On a folding drone arm, a toggle link pushes the arm against its stop. Design the piece that passes the link's force into the arm. Datum: the arm's axis.

- Arm sleeve: 66 mm in diameter. On the hinge side a shoulder 72 mm across takes the push. The free length beyond it is 26 mm. An M5 × 85 bolt crosses sleeve and tube, square to the link's plane, 12 mm from the shoulder.
- Link: 24 mm high, with an eye of 8 mm outer radius, on a 10 mm pin. The pin is parallel to the bolt, 50 mm from the axis and also 12 mm from the shoulder. Its clip and head need two faces 36 mm apart. The link pushes toward the hinge with 1 kN and swings through a large angle as the arm folds.
- Lever: when shut, its web lies 59.8 mm from the axis and may come to rest on this piece.

It is used outdoors, four to an aircraft, 1,200 a year.

The link pushes along the arm but 50 mm off its axis, so the piece has to go right round the sleeve and butt on its shoulder. The shoulder takes the 1 kN, and the M5 cross bolt only keeps the ring from turning or sliding off.

It is milled from 24 mm 6061-T6 plate as one constant profile: a 77 mm ring with a 66.08 mm reamed bore, and a nose with two ears. Flats 74 mm apart seat the bolt's head and nut.

The ears are 36 mm over their faces, with a 24.4 mm slot for the link. The slot's floor is 4.5 mm behind the link's eye, so the link can swing, and 4.5 mm of wall remains to the bore. The pin hole is reamed through both ears at once, to keep them in line.

The nose ends 58.3 mm from the axis, 1.5 mm short of the shut lever's web. Fillets of 5.5 mm join it to the ring.

The part in build123d (millimetres):

```python
"""Lock collar."""

import math
from collections import namedtuple
from build123d import *

PIN_D = 10
COLLAR_PIN = (140, -50)
LINK_H = 24
LINK_R = 8
EAR_H = 36
SLEEVE_D = 66
COLLAR_L, COLLAR_D, COLLAR_FLAT, COLLAR_BORE = 24, 77, 37, SLEEVE_D + 0.08
Bore = namedtuple("Bore", "at along d depth kind blind", defaults=["drill", 0])  # kind: drill, flat, ream or tap; blind: how much deeper the core hole goes
LEAD_IN = 0.5
THREAD_PITCH = {3: 0.5, 4: 0.7, 5: 0.8, 6: 1, 8: 1.25}
DOWN = (0, 0, -1)


def box(x0, x1, y0, y1): return [(x0, y0), (x1, y0), (x1, y1), (x0, y1)]


def anticlockwise(points): return points if sum(p[0] * q[1] - q[0] * p[1] for p, q in zip(points, points[1:] + points[:1])) > 0 else points[::-1]


def outline(points, plane=Plane.XY, r=0):
    """A sketch through the points, its corners rounded by r or by a point's own third number."""
    points, corners = anticlockwise(list(points)), []
    for before, p, after in zip(points[-1:] + points[:-1], points, points[1:] + points[:1]):
        at, radius = Vector(p[:2]), p[2] if len(p) > 2 else r
        a, b = (Vector(before[:2]) - at).normalized(), (Vector(after[:2]) - at).normalized()
        half = math.acos(max(-1, min(1, a.dot(b)))) / 2
        if radius <= 0 or half > 1.569:
            corners.append([at])
        else:
            reach = radius / math.tan(half)
            corners.append([at + a * reach, at + (a + b).normalized() * (radius / math.sin(half) - radius), at + b * reach])
    edges = []
    for corner, following in zip(corners, corners[1:] + corners[:1]):
        edges += [Edge.make_three_point_arc(*corner)] if len(corner) == 3 else []
        edges += [Edge.make_line(corner[-1], following[0])] if (corner[-1] - following[0]).length > 1e-5 else []
    return plane * Face(Wire(edges))


def bores(holes):
    """What the drills take out. A tapped hole stands at its major diameter, and a reamed one has a lead-in."""
    def profile(h):
        r, core = h.d / 2, (h.d - THREAD_PITCH.get(h.d, 0)) / 2
        if h.kind == "ream":
            return [(0, 0), (r + LEAD_IN, 0), (r, LEAD_IN), (r, h.depth - LEAD_IN), (r + LEAD_IN, h.depth), (0, h.depth)]
        return [(0, 0), (r, 0), (r, h.depth), *[(core, h.depth), (core, h.depth + h.blind)] * bool(h.blind), (0, h.depth + h.blind)]
    return [Plane(h.at, z_dir=h.along) * Solid.revolve(outline(profile(h), Plane.XZ), 360, Axis.Z) for h in holes]


COLLAR_HOLES = [Bore((0, COLLAR_PIN[1], EAR_H / 2), DOWN, PIN_D, EAR_H, "ream"), Bore((0, 0, COLLAR_FLAT), DOWN, 5.5, 2 * COLLAR_FLAT)]


def collar_profile():
    with BuildSketch() as profile:
        Circle(COLLAR_D / 2)
        add(outline(box(COLLAR_PIN[1] - LINK_R - 0.3, 0, -EAR_H / 2, EAR_H / 2)))
        fillet([v for v in profile.vertices() if abs(v.X + math.sqrt(COLLAR_D ** 2 - EAR_H ** 2) / 2) < 0.1], 5.5)
        Rectangle(200, 2 * COLLAR_FLAT, mode=Mode.INTERSECT)
        add(outline(box(-80, COLLAR_PIN[1] + LINK_R + 4.5, -LINK_H / 2 - 0.2, LINK_H / 2 + 0.2), r=5.5), mode=Mode.SUBTRACT)
    return profile.face()


with BuildPart() as collar:
    extrude(Plane.YZ * collar_profile(), COLLAR_L / 2, both=True)
    add(bores([Bore((-COLLAR_L / 2, 0, 0), (1, 0, 0), COLLAR_BORE, COLLAR_L, "ream"), *COLLAR_HOLES]), mode=Mode.SUBTRACT)

result = collar.part
```
